A fixed axle carries each bottom roller of a small crawler between the walls of its side frame. The axle itself never turns.

Places along it count from its middle:
- Walls: inner faces at 70 each way. An M14 x 30 bolt with a 2.5 washer comes through each 8 mm wall.
- Supports: 6 mm strips inside the walls, with slots 28.6 wide and open below. The roofs lie 11 above the axis and take the load.
- Bearings: two taper bearings 30 x 55 x 17, their widths of ISO 492 class 6X. Their cups stop on a land 41.5 wide in the wheel. End play after fitting should be 0.15 to 0.4.
- End collars: bore 28, pressed on outside the bearings.
- Worst load: 14.5 kN at one support, 67 out, when steering on a crest.
- Rollers are swapped outdoors, so the ends must go in easily.
- 1,200 a year.

Every diameter steps down from the middle, so both bearings and both collars go on from their own ends. The shoulder is 35 mm in diameter and 42 long. The cones' small ends face it, and bearing tables allow at most 35 there, to clear the cage; a shoulder of 36 would be 1 mm too large. Against the wheel's 41.5 mm land its length, held within 0.05 mm, sets the end play without shims: the bearings' width tolerances and the press fits take up part of the 0.5 mm difference. Bearing seats are ground to 30 mm, and the collar seats have 0.05 mm of press.

I turn it from C45. At the step to 28 mm the worst load bends it with 14.5 kN x 29.5 mm, which gives about 200 MPa. Normalised C45 yields at about 300.

Each end has one milled flat, 11 mm above the axis and 7 long, both on the same side. The flats rest on the supports' roofs and keep the axle from turning. The length of 139.4 mm leaves 0.3 at each wall. M14 threads 23 mm deep take the bolts, which reach in about 19.

The part in FreeCAD (millimetres):

```python
"""Roller shaft, along Z from its middle; +y is up. Each end has one flat, on +y, for its support."""

import math
import FreeCAD as App
import Part
from FreeCAD import Vector

LEAD_IN = 1
DRILL_ANGLE = 140
TAP_DRILL = {8: 6.8, 10: 8.5, 14: 12}
WALL = 8
CHANNEL_W = 156
INSIDE_U = CHANNEL_W / 2 - WALL
ROLLER_BEARING = (30, 55, 17)
SHAFT_PRESS = 0.01
COLLAR_PRESS = 0.05
ROLLER_SHOULDER_D, ROLLER_LAND_U, ROLLER_END_D = 35, 21, 28  # a larger shoulder would meet the bearings' cages
ROLLER_SHAFT_L, ROLLER_FLAT, ROLLER_FLAT_L = 2 * INSIDE_U - 0.6, 11, 7
ROLLER_BOLT = 14
ROLLER_TAP_L = 23
ROLLER_DRILL_L = 29

ORIGIN, Y_AXIS, Z_AXIS = Vector(0, 0, 0), Vector(0, 1, 0), Vector(0, 0, 1)


def tan(degrees):
    return math.tan(math.radians(degrees))


def half_section(*points):
    """An outline of (radius, height), to revolve about Z."""
    corners = [Vector(r, 0, z) for r, z in points]
    return Part.Face(Part.makePolygon(corners + corners[:1]))


def both_ways(points):
    """An outline of (radius, height), followed by its mirror image below z = 0."""
    return [*points, *((r, -z) for r, z in reversed(points))]


def drilled(d, depth):
    """The half section of a blind hole that goes down from z = 0, with the drill's point."""
    return half_section((0, 0), (d / 2, 0), (d / 2, -depth), (0, -depth - d / 2 / tan(DRILL_ANGLE / 2)))


def tapped_hole(thread, thread_l, drill_d, drill_l):
    """The room of a blind tapped hole that goes down from z = 0."""
    hole = drilled(drill_d, drill_l).revolve(ORIGIN, Z_AXIS, 360)
    return hole.fuse(Part.makeCylinder(thread / 2, thread_l, Vector(0, 0, -thread_l))).removeSplitter()


def wheel_shaft(bearing, shoulder_d, land, collar_bore):
    """Half a shaft's outline from the collar's seat inward: it steps up to the cone's seat, and then to the shoulder."""
    cone, collar, step = (bearing[0] + SHAFT_PRESS) / 2, (collar_bore + COLLAR_PRESS) / 2, land + bearing[2] - LEAD_IN / 2
    return [(collar, step), (cone - LEAD_IN / 2, step), (cone, step - LEAD_IN), (cone, land), (shoulder_d / 2, land)]


inner, end = wheel_shaft(ROLLER_BEARING, ROLLER_SHOULDER_D, ROLLER_LAND_U, ROLLER_END_D), ROLLER_SHAFT_L / 2
tip = inner[0][0]
thread = tapped_hole(ROLLER_BOLT, ROLLER_TAP_L, TAP_DRILL[ROLLER_BOLT], ROLLER_DRILL_L)
thread.translate(Vector(0, 0, end))
flat = Part.makeBox(ROLLER_END_D, tip, ROLLER_FLAT_L, Vector(-ROLLER_END_D / 2, ROLLER_FLAT, end - ROLLER_FLAT_L))

outline = both_ways([(0, end), (tip - LEAD_IN, end), (tip, end - LEAD_IN), *inner])
shaft = half_section(*outline).revolve(ORIGIN, Z_AXIS, 360)
for room in (thread, flat):
    shaft = shaft.cut(room).cut(room.rotated(ORIGIN, Y_AXIS, 180))

result = shaft
Part.show(result)
```
